An upright ball screw raises and lowers the door of a wafer pod opener. This block holds the screw's lower end and takes all its thrust into the housing's floor.

- Bearings: two 608 (8 × 22 × 7 mm), stacked, put in from below. Their outer rings must have no play, along or across.
- A cap presses on the lower ring. It has four M3 screws, 26 mm apart across the block and 22 mm apart in depth.
- The screw is 12 mm thick above the bearings.
- Its axis must lie 21 mm from the floor, as the motor and the top bearing are set to the same height.
- Floor: aluminium, 8 mm thick, reached only from the side of the screw.
- Thrust: 181 N in use, 540 N at the motor's peak, up or down.
- Room from the axis: 21 mm to the rear cover, 45 mm to the passing carriage, 52 mm to the housing's wall.
- 5 to 30 °C. Make 300 a year.

Thrust and centre height shape this block. It is milled from 6061-T6, 68 mm wide, 38 mm deep and 32 mm high, and anodised. The foot, the bearing seat and the cap's threads are cut in one set-up, so the 21 mm from foot to axis does not depend on re-clamping.

The seat is 21.995 mm across, a light press on the 22 mm rings. It is 13.6 mm deep for 14 mm of bearings. A standard 608 may be up to 0.12 mm narrower than 7 mm: two such bearings measure 13.76 mm, and in a seat 13.8 mm deep they would sit 0.04 mm below the block's face and keep play along the screw. At 13.6 mm any pair stands 0.16 to 0.4 mm proud, so the cap clamps the rings and not the block. Above, an 18 mm bore leaves a 2 mm shoulder for the upper ring and passes the 12 mm screw.

Four M5 screws hold the foot. At peak, 540 N × 21 mm = 11,300 N mm tries to tip the block about its edge. The far pair of screws is 25 mm from that edge, so each takes about 227 N. Their heads are sunk 20 mm, so an M5 × 25 reaches 7 mm into the 8 mm floor.

CAD program (CadQuery, mm):

```python
"""Fixed bearing block."""

import math
import cadquery as cq

HOUSING_T = 35
FLOOR_T = 8
FLOOR_Y = FLOOR_T - HOUSING_T
SCREW_Y = -6
CENTRE_HEIGHT = SCREW_Y - FLOOR_Y
FIXED_BLOCK_H = 32
BEARING_BLOCK_W = 68
BEARING_BLOCK_BACK = 17
BEARING_SHOULDER = 18
BEARING_608 = (8, 22, 7)
BEARING_CAP_T, BEARING_NIP = 4, 0.4  # a full-width pair stands 0.4 proud of its block, and the narrowest 0.16, so that the cap clamps any pair
BEARING_FIT = 0.005
THREAD_PITCH = {2: 0.4, 3: 0.5, 4: 0.7, 5: 0.8, 6: 1, 8: 1.25}
CLEARANCE = {2: 2.4, 3: 3.4, 4: 4.5, 5: 5.5, 6: 6.6, 8: 9}
COUNTERBORE = {2: 4.2, 3: 6, 4: 8, 5: 9.5, 6: 11, 8: 14}

FIXED_BLOCK_SCREW_D, FIXED_BLOCK_SCREW_SUNK = 5, 20
BEARING_CAP_SCREW_D, BEARING_CAP_SCREW_LENGTH = 3, 10


def thread_depth(d, length, grip):
    return math.ceil(2 * (length - grip + 1.5 * THREAD_PITCH[d])) / 2


height = FIXED_BLOCK_H
depth = CENTRE_HEIGHT + BEARING_BLOCK_BACK
seat = (BEARING_608[1] - BEARING_FIT, 2 * BEARING_608[2] - BEARING_NIP)
pitch = THREAD_PITCH[BEARING_CAP_SCREW_D]
thread = thread_depth(BEARING_CAP_SCREW_D, BEARING_CAP_SCREW_LENGTH, BEARING_CAP_T + BEARING_NIP)

# The block, rounded along its back
part = (
    cq.Workplane("XY")
    .box(BEARING_BLOCK_W, depth, height)
    .translate((0, (BEARING_BLOCK_BACK - CENTRE_HEIGHT) / 2, 0))
    .edges("|Z and >Y")
    .fillet(2)
)

# The bearing seat and its shoulder
part = (
    part.faces("<Z")
    .workplane(origin=(0, 0, 0))
    .cboreHole(BEARING_SHOULDER, *seat)
)

# Clearance holes, with their counterbores
part = (
    part.faces(">Y")
    .workplane(origin=(0, 0, 0))
    .rarray(2 * 26, 2 * 9, 2, 2)
    .cboreHole(CLEARANCE[FIXED_BLOCK_SCREW_D], COUNTERBORE[FIXED_BLOCK_SCREW_D], FIXED_BLOCK_SCREW_SUNK)
)

# Tapped holes for the bearing cap, blind with the drill's run-out below the thread
part = (
    part.faces("<Z")
    .workplane(origin=(0, 0, 0))
    .rarray(2 * 13, 2 * 11, 2, 2)
    .cboreHole(BEARING_CAP_SCREW_D - pitch, BEARING_CAP_SCREW_D, thread, depth=thread + 1.5 * pitch)
)

result = part
```
